Please design the lid over the turn motor in our wafer robot's head. Wafers are carried just above it, so the motor's dust has to stay inside.

Take the flat seat on the head's housing as zero. The seat is 64 × 66 mm, with an opening of 55.5 × 47 mm in it. That leaves a rim about 4 mm wide along the two 66 mm edges and 9.5 mm along the two 64 mm edges. The motor's end lies 1 mm below the seat. When the arm is folded, its forearm sweeps across 4 mm above the seat, and nothing may touch it.

The lid carries no load but its own weight. It is wiped with dilute alcohol and must come off for service. The room is a cleanroom at 20 to 24 °C. We build 40 robots a year, with one lid each.

The 4 mm under the forearm decide this part. It is a flat plate 2.5 mm thick, which leaves 1.5 mm for the arm to pass.

The screw heads must not use up that gap. A button head M3 is 1.65 mm high and would stand at 4.15 mm, in the forearm's way. Countersunk M3 heads lie flush, and at 1.86 mm deep they fit within the plate. A 1.5 mm sheet would be too thin for them.

Two screws are enough for a lid without load. They sit 56 mm apart in the two wide rims, because a 4 mm rim has no room for a 6.7 mm head. The underside is flat, as the motor ends only 1 mm below.

The outline is that of the seat, 64 × 66 mm, with 2 mm corners. It is laser cut from 5052 sheet, the countersinks are drilled, and the plate is anodised so that it can be wiped clean.

The model, in build123d:

```python
"""Head cap.

The housing's seat, the brief's zero, lies at z = 24 here; x = y = 0 is the axis on which the arm turns.
The screws are in line with the motor's axis at x = -115, 3 mm off the plate's middle.
"""

from typing import NamedTuple
from build123d import *

HEAD_BACK = -150
TURN_MOTOR_AT = -115
ADD, CUT = Mode.ADD, Mode.SUBTRACT
ON_BASE, FROM_TOP = (Align.CENTER, Align.CENTER, Align.MIN), (Align.CENTER, Align.CENTER, Align.MAX)
WAYS = {"+X": (1, 0, 0), "-X": (-1, 0, 0), "+Y": (0, 1, 0), "-Y": (0, -1, 0), "+Z": (0, 0, 1), "-Z": (0, 0, -1)}


def mid(span):
    return (span[0] + span[1]) / 2


def size(span):
    return span[1] - span[0]


def about(middle, length):
    return middle - length / 2, middle + length / 2


def grid(us, vs):
    return [(u, v) for u in us for v in vs]


def across(axis, level):
    """The sketch plane square to an axis. Its two coordinates are y, z for X; x, z for Y; x, y for Z."""
    return {"X": Plane.YZ.offset(level), "Y": Plane.XZ.offset(-level), "Z": Plane.XY.offset(level)}[axis]


def seat(point, way="+Z", along=None):
    """A place whose z points the given way, and whose x lies along the other."""
    return Plane(point, WAYS[along or ("+Y" if way[1] == "X" else "+X")], WAYS[way]).location


def push(sketch, axis, span, mode=ADD):
    """Extrudes a flat sketch along an axis, over the span."""
    extrude(across(axis, span[0]) * sketch, amount=size(span), dir=WAYS["+" + axis], mode=mode)


def slab(axis, span, us, vs, corner=0, mode=ADD, at=((0, 0),)):
    """A rectangle with round corners, or a pattern of them, extruded along the axis."""
    with BuildSketch(mode=Mode.PRIVATE) as sketch:
        with Locations(*[(mid(us) + u, mid(vs) + v) for u, v in at]):
            RectangleRounded(size(us), size(vs), corner) if corner else Rectangle(size(us), size(vs))
    push(sketch.sketch, axis, span, mode)


CLEARANCE = {2: 2.4, 2.5: 2.9, 3: 3.4, 4: 4.5, 5: 5.5, 6: 6.6, 8: 9}
HEADS = {  # across, high, key
    "Cap": {2: (3.8, 2, 1.5), 2.5: (4.5, 2.5, 2), 3: (5.5, 3, 2.5), 4: (7, 4, 3), 5: (8.5, 5, 4), 6: (10, 6, 5), 8: (13, 8, 6)},
    "Button": {3: (5.7, 1.65, 2), 4: (7.6, 2.2, 2.5), 5: (9.5, 2.75, 3), 6: (10.5, 3.3, 4), 8: (14, 4.4, 5)},
    "Countersunk": {3: (6.72, 1.86, 2), 4: (8.96, 2.48, 2.5), 5: (11.2, 3.1, 3), 6: (13.44, 3.72, 4)},
    "Set": {3: (3, 0, 1.5), 4: (4, 0, 2), 5: (5, 0, 2.5)},
}


class Screws(NamedTuple):
    """A pattern of like screws. grip: what they pass before their thread; sunk: the counterbore; nuts: the sheet that carries clinch nuts."""
    head: str
    d: float
    length: float
    grip: float
    sunk: float
    nuts: float
    places: tuple

    def at(self, *frames):
        return self._replace(places=tuple(frame * place for frame in frames for place in self.places))

    def far(self):
        """The same pattern at the other end of the machine."""
        planes = [Plane(place) for place in self.places]
        return self._replace(places=tuple(Plane((p.origin.X, -p.origin.Y, p.origin.Z), z_dir=(p.z_dir.X, -p.z_dir.Y, p.z_dir.Z)).location for p in planes))


def screws(head, d, length, way, level, spots, grip, sunk=0, nuts=0):
    """Screws whose heads look the given way and bear at that level."""
    return Screws(head, d, length, grip, sunk, nuts, tuple(seat(across(way[1], level).from_local_coords(spot), way) for spot in spots))


def clear(*patterns):
    """Clearance holes, with their counterbores and countersinks."""
    for s in patterns:
        wide, high, _ = HEADS[s.head][s.d]
        with Locations(*s.places):
            Cylinder(CLEARANCE[s.d] / 2, s.length, align=FROM_TOP, mode=CUT)
            if s.sunk:
                Cylinder((wide + (1 if s.d > 3 else 0.5)) / 2, s.sunk, align=ON_BASE, mode=CUT)
            if s.head == "Countersunk":
                Cone(s.d / 2, wide / 2, high, align=FROM_TOP, mode=CUT)


HEAD_CAP_SCREWS = screws("Countersunk", 3, 8, "+Z", 26.5, grid([TURN_MOTOR_AT], about(0, 56)), 2.5)

with BuildPart() as piece:
    slab("Z", (24, 26.5), (HEAD_BACK, -86), about(0, 66), 2)
    clear(HEAD_CAP_SCREWS)

result = piece.part
```
